The rear bay of a small factory vehicle holds its motor drivers and needs a floor. Dimensions run from the vehicle's centre (x), its front face (y) and the ground (z).

- Top surface at z 124. A cross wall stands on it with its front face at y 526.
- It closes the bay between the side plates' inner faces at x ±293, back to the rear plate at y 736, and ties these plates together.
- Suspension arms swing beneath it and reach z 115.
- Two driver compartments, x 205 to 293 on each side and y 590 to 736, draw cooling air from below: at least 1,500 mm² each, through openings no wider than 8 mm.
- It carries cables and the weight of a fitter's hand.
- Dry indoor use; 40 a year.

Only 9 mm lie between the top surface and the arms, so this floor stays flat, with no folds or ribs below. A 4 mm plate of S235 leaves 5 mm over the arms at their highest. It is stiff enough for cables and a hand, and thick enough to weld to its neighbours without much distortion.

The plate is 586 x 210 mm. It fills the width between the side plates and runs forward to y 526, so that the cross wall stands on it. Welded to the sides, the wall and the rear plate, it closes the bay into a box.

Each compartment gets five slots of 60 x 6 mm, 24 mm apart, which open 1,760 mm². They lie inside the compartment's 88 mm width. The laser cuts outline and slots in one pass, and the plate is powder coated with the finished weldment.

The model, in build123d:

```python
"""Rear floor. x and y are the vehicle's; z = 0 is the plate's underside, 120 above the ground."""

from build123d import *

def pairs(x, *ys):
    """Points left and right of the middle."""
    return [(side * x, y) for y in ys for side in (-1, 1)]


HALF_W, BODY_L = 300, 740
SKIN = 2
PLATE = 4
CONSOLE_W = HALF_W - SKIN
CHEEK_PLAY = 1  # gap on each side between the body and the sheet-metal console that laps over its front
OUT_W = CONSOLE_W - CHEEK_PLAY
IN_W = OUT_W - PLATE
BULKHEAD_Y = (262, 526)
REAR_Y = BODY_L - PLATE
DOOR_AT = (660, 236)
WALL_X = 205


def rectangle(x0, x1, y0, y1, mode=Mode.ADD):
    with Locations((x0, y0)):
        Rectangle(x1 - x0, y1 - y0, align=Align.MIN, mode=mode)


with BuildPart() as part:
    with BuildSketch():
        rectangle(-IN_W, IN_W, BULKHEAD_Y[1], REAR_Y)
        with Locations(*pairs((WALL_X + IN_W) / 2, DOOR_AT[0])), GridLocations(0, 24, 1, 5):
            SlotOverall(60, 6, mode=Mode.SUBTRACT)  # air inlet
    extrude(amount=PLATE)

result = part.part
```
